The camera head of a small robot car turns on an upside-down micro servo. This base holds the servo's horn still on the deck, so that the servo's case and the head turn above it.

Datum: the pan axis at the deck's top face.
- Deck: 3 mm sheet with four Ø2.2 holes, 16 mm to each side, 19.7 mm ahead and 7.3 mm behind.
- Horn: a cross with a Ø7 hub and arms 4 mm wide and 1.6 mm thick, reaching 8.2 mm from the axis; two Ø1.5 holes 6 mm from it. Its lower face is at height 3.0.
- The shaft screw's head, Ø4 × 1.6, hangs below that face.
- The servo's nose comes down to height 7.0 and sweeps a radius of 8.1 mm.
- The turning head starts at height 8.3.
- Torque: 0.147 N m stalled.
- 3,000 a year.

A cross-shaped recess seats the horn and backs up its screws, and moulding gives it for nothing, so the base is an ABS moulding with its parting at the underside.

The recess starts at height 3.0 and is as deep as the horn, with 0.1 mm of play all round. Two 1.4 mm tapping screws in Ø1.1 pilots hold the horn down. They have only 0.05 mm of play in its Ø1.5 holes, so they also meet the torque first: 147 N mm shared by two screws at 6 mm is 12 N each, or 5.5 MPa on the horn's holes, which its plastic bears easily. If they give, the recess's walls take over: 147 N mm shared by four arms at about 6 mm is 6 N each. A Ø5.2 hole in the middle clears the shaft screw's head and lets a screwdriver in from below before the base goes on the deck.

Round the horn stands a socket with a Ø17.2 bore, which leaves the servo's sweeping nose 0.5 mm. It ends at 7.8, half a millimetre under the turning head. Its wall is 1.4 mm at the foot and thins with the draft.

The plate is 37 × 33 × 2.5 mm, enough to surround the deck's four holes. Its own are Ø2.4 for M2 screws, so moulding shrinkage doesn't matter.

The model, in FreeCAD:

```python
"""Mount base. The origin is on the pan axis."""

import math
import FreeCAD as App
import Part
from FreeCAD import Vector

SIDES = (1, -1)
DRAFT = 0.6
SLOPE = math.tan(math.radians(DRAFT))
M2_CLEAR = 2.2
HORN_HUB_D = 7
HORN_T = 1.6
CROSS_R = 8.2
CROSS_W = 4
CROSS_SCREW_R = 6
CROSS_PILOT = 1.1
PAN_Y = -113.2
BASE, BASE_T, BASE_Y, BASE_HOLES = (37, 33), 2.5, -6.2, (32, 27)
SOCKET_D, SOCKET_WALL, SOCKET_H, HORN_SEAT = 20, 1.4, 7.8, 3


def row(count, pitch):
    """Places of a row of holes about its middle."""
    return [(k - (count - 1) / 2) * pitch for k in range(count)]


DECK_BASE_HOLES = [(x, PAN_Y + BASE_Y + y) for x in row(2, BASE_HOLES[0]) for y in row(2, BASE_HOLES[1])]


def base_outline(radius, inset, z):
    """Rounded outline of the base plate, drawn in by inset, at height z."""
    x, y = BASE[0] / 2 - radius, BASE[1] / 2 - radius
    corners = [(x, y, 0), (-x, y, 90), (-x, -y, 180), (x, -y, 270)]
    arcs = [
        Part.makeCircle(radius - inset, Vector(cx, BASE_Y + cy, z), Vector(0, 0, 1), start, start + 90)
        for cx, cy, start in corners
    ]
    edges = []
    for k, arc in enumerate(arcs):
        following = arcs[(k + 1) % 4]
        edges.append(arc)
        edges.append(Part.makeLine(arc.valueAt(arc.LastParameter), following.valueAt(following.FirstParameter)))
    return Part.Wire(edges)


def cross_horn(more=0):
    r = CROSS_W / 2 + more
    c = CROSS_R + more - r
    slot = Part.Wire([
        Part.LineSegment(Vector(-c, -r, 0), Vector(c, -r, 0)).toShape(),
        Part.Arc(Vector(c, -r, 0), Vector(c + r, 0, 0), Vector(c, r, 0)).toShape(),
        Part.LineSegment(Vector(c, r, 0), Vector(-c, r, 0)).toShape(),
        Part.Arc(Vector(-c, r, 0), Vector(-c - r, 0, 0), Vector(-c, -r, 0)).toShape(),
    ])
    arm = Part.Face(slot).extrude(Vector(0, 0, HORN_T))
    arms = [arm.rotated(Vector(0, 0, 0), Vector(0, 0, 1), turn) for turn in (0, 90)]
    hub = Part.makeCylinder(HORN_HUB_D / 2 + more, HORN_T)
    return hub.multiFuse(arms).removeSplitter()


def hole(radius, x=0, y=0):
    return Part.makeCylinder(radius, SOCKET_H + 2, Vector(x, y, -1))


bore = SOCKET_D / 2 - SOCKET_WALL
inset = BASE_T * math.tan(math.radians(1))
base = Part.makeLoft([base_outline(1.5, 0, 0), base_outline(1.5, inset, BASE_T)], True, True)
base = base.fuse(
    Part.makeCone(SOCKET_D / 2, SOCKET_D / 2 - SOCKET_H * SLOPE, SOCKET_H - BASE_T, Vector(0, 0, BASE_T))
).removeSplitter()
base = base.cut(
    Part.makeCone(bore, bore + SOCKET_H * SLOPE, SOCKET_H - HORN_SEAT - HORN_T, Vector(0, 0, HORN_SEAT + HORN_T))
)
base = base.cut(cross_horn(0.1).translated(Vector(0, 0, HORN_SEAT)))  # keys the cross horn
holes = [hole(2.6)]
holes += [hole(CROSS_PILOT / 2, 0, s * CROSS_SCREW_R) for s in SIDES]
holes += [hole(M2_CLEAR / 2 + 0.1, x, y - PAN_Y) for x, y in DECK_BASE_HOLES]  # for four M2 screws
base = base.cut(holes).removeSplitter()

result = base
Part.show(result)
```
